A robot finds its way by infrared markers on the ceiling, and this housing on top of its screen unit holds the camera that reads them. It stands on a flat steel sheet 1.5 mm thick with a 24 mm centre hole, through which the lead comes, and is held by two 2.9 mm tapping screws from below at x ±25 mm. Inside go a 32 mm square camera board with holes on a 28 mm square and a lens reaching 25 mm above the board's underside, and round the lens a 52 mm lamp ring with holes 44 mm apart and lamps 8.5 mm high; a round window, 60.7 × 2 mm, covers both, and a 4 mm foam ring on the lens must press on it to keep out the lamps' reflections. Disinfectant mist settles on it daily, and 200 are made a year.

The window's ledge is narrower than the cup below it, so a mould would need a collapsing core. At 200 a year I print it in PA12 powder, which needs no tool and no supports.

The cup is 67 mm across and 52 mm high with 2 mm walls. The window lies flush in a 61 mm recess, so water does not stand on a rim, and it is glued all round to a ledge at 50 mm, as the foam pushes it up.

The heights follow from the lens. With the camera posts at 22 mm, the lens ends at 47 mm and the foam would reach 51, so the window squeezes it by 1 mm. The lamp ring stands on posts at 38 mm; its lamps end at 46.5 mm, clear of the window.

A 23.5 mm spigot centres the cup in the sheet, with an 18 mm bore for the lead. The fixing screws bite into 8 mm bosses, 12 mm high, beside it.

The model, in CadQuery:

```python
"""Turret."""

import cadquery as cq

SKIN = 1.5
TAPPING_PILOT = 2.3
TURRET_D = 67
TURRET_H = 52
TURRET_WINDOW = 61
TURRET_WINDOW_T = 2
TURRET_WALL, TURRET_SCREW_X, TURRET_PILOT, CAMERA_HOLES, CAMERA_Z = 2, 25, 24, 28, 22
LAMP_Z = 38
LAMP_SCREW_Y = 22
SIDES = (-1, 1)


def pair(x, y):
    return [(-x, y), (x, y)]


def corners(x, y):
    return pair(x, -y) + pair(x, y)


def rods(d, points, length, z=0):
    """Round rods of diameter d at the points, extruded from height z."""
    return cq.Workplane("XY", origin=(0, 0, z)).pushPoints(points).circle(d / 2).extrude(length)


def turned(*outline):
    """Solid of revolution about z; the outline is given as (diameter, z)."""
    return (
        cq.Workplane("XZ")
        .polyline([(d / 2, z) for d, z in outline])
        .close()
        .revolve(360, (0, 0, 0), (0, 1, 0))
    )


LAMP_SCREWS = [(0, side * LAMP_SCREW_Y) for side in SIDES]

bore, ledge, seat, pilot = TURRET_D - 2 * TURRET_WALL, TURRET_WINDOW - 4, TURRET_H - TURRET_WINDOW_T, TURRET_PILOT - 0.5
posts = corners(CAMERA_HOLES / 2, CAMERA_HOLES / 2)
turret = (
    turned((18, -SKIN), (pilot, -SKIN), (pilot, 0), (TURRET_D, 0), (TURRET_D, TURRET_H - 0.6), (TURRET_D - 1.2, TURRET_H),
           (TURRET_WINDOW, TURRET_H), (TURRET_WINDOW, seat), (ledge, seat), (ledge, seat - 1), (bore, seat - 4), (bore, TURRET_WALL), (18, TURRET_WALL))
    .union(rods(8, pair(TURRET_SCREW_X, 0), 12))
    .union(rods(5.5, posts, CAMERA_Z))
    .union(rods(5.5, LAMP_SCREWS, LAMP_Z))
    .cut(rods(TAPPING_PILOT, pair(TURRET_SCREW_X, 0), 10))
    .cut(rods(1.7, posts, -7, z=CAMERA_Z))
    .cut(rods(1.7, LAMP_SCREWS, -7, z=LAMP_Z))
)

result = turret
```
